The right wing of a survey drone has plastic skins only 0.8 mm thick, and a lift rotor outboard twists it with up to 63 N m. That puts nearly 5 MPa of shear on the skins, which must not buckle, even in the sun. This part supports them ahead of the wing's main tube sleeve, between 50 and 339 mm from the root joint. From the sleeve's axis, which runs straight out along the span, the leading edge is 116 mm ahead at the inner end and 91 mm at the outer. The sleeve is 27 mm across, and a joining tape covers the first 12 mm behind the leading edge. The skins stand about 20 mm apart at the tape. At the sleeve they are 44 mm apart at the inner end and 38 mm at the outer. Every gram counts; 150 a year.

An unsupported flat skin 90 mm wide and 0.8 mm thick buckles below 1 MPa of shear, so it has to be broken into small panels. A solid foam block would do that, but most of its foam would only be weight.

The core is therefore a lattice. Two cells lie across it and six along it, with walls 5 mm thick. The largest cell is about 37 × 42 mm, and over it the skin holds about 7.5 MPa by the flat-plate formula, taking 2,100 MPa for its stiffness. A quarter softer in hot sun, it would hold only about 5.6 MPa, so that is to be tested.

Rigid foam bonds to both skins over their whole contour. The core is milled from a block, because its top and bottom follow the wing section and its front edge follows the sweep. The cells go straight through and have corners of 7.5 mm radius for a stout cutter. The faces stay about 0.2 mm short of the skins, for glue, and the edges 0.2 mm clear of tape and sleeve.

The part in FreeCAD (millimetres):

```python
"""Right inner front core, drawn where it lies in the drone: x runs aft from the nose, y to the right from the middle, z up from the floor.

The root joint is at y = 150, and the sleeve's axis at x = 690.
"""

import math
import FreeCAD as App
import Part
from FreeCAD import Vector

BOND = 0.14
NOSE_LAP = 12
PLY = 3
ROOT_Y, SEAM = 150, 0.07
WING = dict(start=ROOT_Y, lead=570, sweep=0.085, trail=938, rake=-0.058, level=320, dihedral=2, above=0.088, below=0.034)
UPPER_FOIL, LOWER_FOIL = (2.0, 0.72), (1.55, 0.42)  # slope of the straight rear part, and the share of the chord at which it begins
SLEEVE = (27, 25.1)
TUBE_X = 690
WING_RIB_Y = 495
RIB_SPAN = (WING_RIB_Y - PLY, WING_RIB_Y + PLY)  # the rib at the main tube's end is of double thickness
YOKE_Y = RIB_SPAN[0] - 3.05
CORE_SPAN = (200, YOKE_Y - 0.1)
CORE_PLAY, CORE_CORNER, CELL, CELL_WALL = 0.2, 7.5, 43, 5


def tan(degrees):
    return math.tan(math.radians(degrees))


def between(a, b, count):
    return [a + (b - a) * k / (count - 1) for k in range(count)]


def plan(foil, y):
    """Leading edge, trailing edge and level of the chord at this place of the span."""
    span = y - foil["start"]
    return foil["lead"] + foil["sweep"] * span, foil["trail"] + foil["rake"] * span, foil["level"] + tan(foil["dihedral"]) * span


def camber(u, side):
    slope, straight = UPPER_FOIL if side > 0 else LOWER_FOIL
    u = max(u, -0.025)
    return slope * (1 - u - max(0, 1 - u / straight) ** 2 * (0.55 + 0.45 / (1 + u / 0.045)))


def skin_z(foil, x, y, side, out=0.0):
    """Height of the inside of the upper (1) or lower (-1) skin, or of a face so far outside it."""
    lead, trail, level = plan(foil, y)
    z = level + side * (SEAM + foil["above" if side > 0 else "below"] * (trail - lead) * camber((x - lead) / (trail - lead), side))
    if out:
        slopes = [(skin_z(foil, x + dx, y + dy, side) - z) / 0.05 for dx, dy in ((0.05, 0), (0, 0.05))]
        z += side * out * math.hypot(1, *slopes)
    return z


def core_edges(y):
    """Front and rear edge of the core: it lies between nose strip and sleeve."""
    return plan(WING, y)[0] + NOSE_LAP + CORE_PLAY, TUBE_X - SLEEVE[0] / 2 - CORE_PLAY


def core_section(y):
    x0, x1 = core_edges(y)
    runs = [t ** 1.5 for t in between(0, 1, 14)]
    curves, ends = [], []
    for side in (1, -1):
        points = [Vector(x, y, skin_z(WING, x, y, side, -BOND - 0.05)) for x in (x0 + (x1 - x0) * t for t in runs)]
        curve = Part.BSplineCurve()
        curve.interpolate(Points=points, Parameters=runs)
        curves.append(curve.toShape())
        ends.append((points[0], points[-1]))
    top, bottom = curves
    (top_front, top_rear), (bottom_front, bottom_rear) = ends
    return Part.Wire([top, Part.makeLine(top_rear, bottom_rear), bottom, Part.makeLine(bottom_front, top_front)])


def core_lanes(y):
    """Front and rear side of each cell across the core."""
    front, rear = core_edges(y)
    walls = between(front, rear - CELL_WALL, 3)
    return [(a + CELL_WALL, b) for a, b in zip(walls, walls[1:])]


def rounded_prism(corners, radius, height):
    points = [Vector(x, y, 0) for x, y in corners]
    prism = Part.Face(Part.makePolygon(points + points[:1])).extrude(Vector(0, 0, height))
    return prism.makeFillet(radius, [e for e in prism.Edges if e.BoundBox.ZLength > height / 2])


def core_windows():
    """The cells."""
    y0, y1 = CORE_SPAN
    walls = between(y0, y1 - CELL_WALL, 1 + math.ceil((y1 - y0 - CELL_WALL) / (CELL + CELL_WALL)))
    rows = [(a + CELL_WALL, b) for a, b in zip(walls, walls[1:])]
    cells = [[(p, near), (q, near), (s, far), (r, far)] for near, far in rows for (p, q), (r, s) in zip(core_lanes(near), core_lanes(far))]
    return [rounded_prism(corners, CORE_CORNER, 400) for corners in cells]


def core():
    """A lattice of rigid foam. Over its cells the skins buckle at 6 MPa of shear or more; a rotor's full thrust puts 4.6 MPa on them."""
    foam = Part.makeLoft([core_section(y) for y in CORE_SPAN], True, True)
    return foam.cut(core_windows())


result = core()
Part.show(result)
```
